Two ball bearings take the thrust of a slider's screw. This part clamps their outer rings in the housing. Distances run outward from the outer bearing's face.

- Bearing: outer ring 15 mm outside; its rim starts at 12.4 mm, and the shield inside that must stay free.
- Housing: M18 × 0.75 thread from 0.3 to 4.5 mm, where the housing ends.
- Turning with the screw: a nut 10 mm across flats, 11.5 over its corners, from 0.8 to 3.8 mm; and a pulley 17 mm across, from 4.9 mm.
- Thrust 68 N, either way. The part is tightened from outside, before the pulley is fitted.
- Dry, greased surroundings.
- 10,000 a year.

The job is a short threaded ring. It is turned from 6061-T6 bar, which is ample: about 1.9 mm of full thread on 18 mm shears at 68 / (π × 17.5 × 1.9 × 0.5) = 1.3 MPa under the thrust.

The bore is 12.4 mm. That keeps the ring on the bearing's rim and off its shield, and leaves 0.4 mm round the corners of the turning nut. A plain nose, 16.8 mm across and 1.5 mm long, reaches past the end of the housing's thread, so the ring seats on the bearing and not on the last turn.

At 4.5 mm long it ends flush with the housing, 0.4 mm short of the pulley. Nothing can stand out for a spanner, so a slot 2.5 mm wide and 1 mm deep is milled across the outer face for a key.

CAD program (OpenSCAD, mm):

```openscad
// Bearing stopper. z = 0 bears on the outer ring.

$fn = 96;

FIXED_BEARING = [6, 15, 5, 8.9];  // 719/6: bore, outside, width, inner ring
SHOULDER_X = 2;
BEARING_END = SHOULDER_X + 2 * FIXED_BEARING[2];
RING_THREAD = [18, 0.75];
RING_NOSE = [16.8, 1.5];
RING_BORE = 12.4;
RING_SLOT = [2.5, 1];
PILOT_END = 16.5;

nose_d = RING_NOSE[0];
nose_l = RING_NOSE[1];
r = RING_THREAD[0] / 2;
length = PILOT_END - BEARING_END;

module stopper() {
    difference() {
        rotate_extrude()
            polygon([
                [RING_BORE / 2, 0],
                [nose_d / 2, 0],
                [nose_d / 2, nose_l],
                [r, nose_l + r - nose_d / 2],
                [r, length - 0.5],
                [r - 0.5, length],
                [RING_BORE / 2, length]
            ]);
        translate([0, 0, length])  // slot for the key
            cube([3 * r, RING_SLOT[0], 2 * RING_SLOT[1]], center = true);
    }
}

stopper();
```
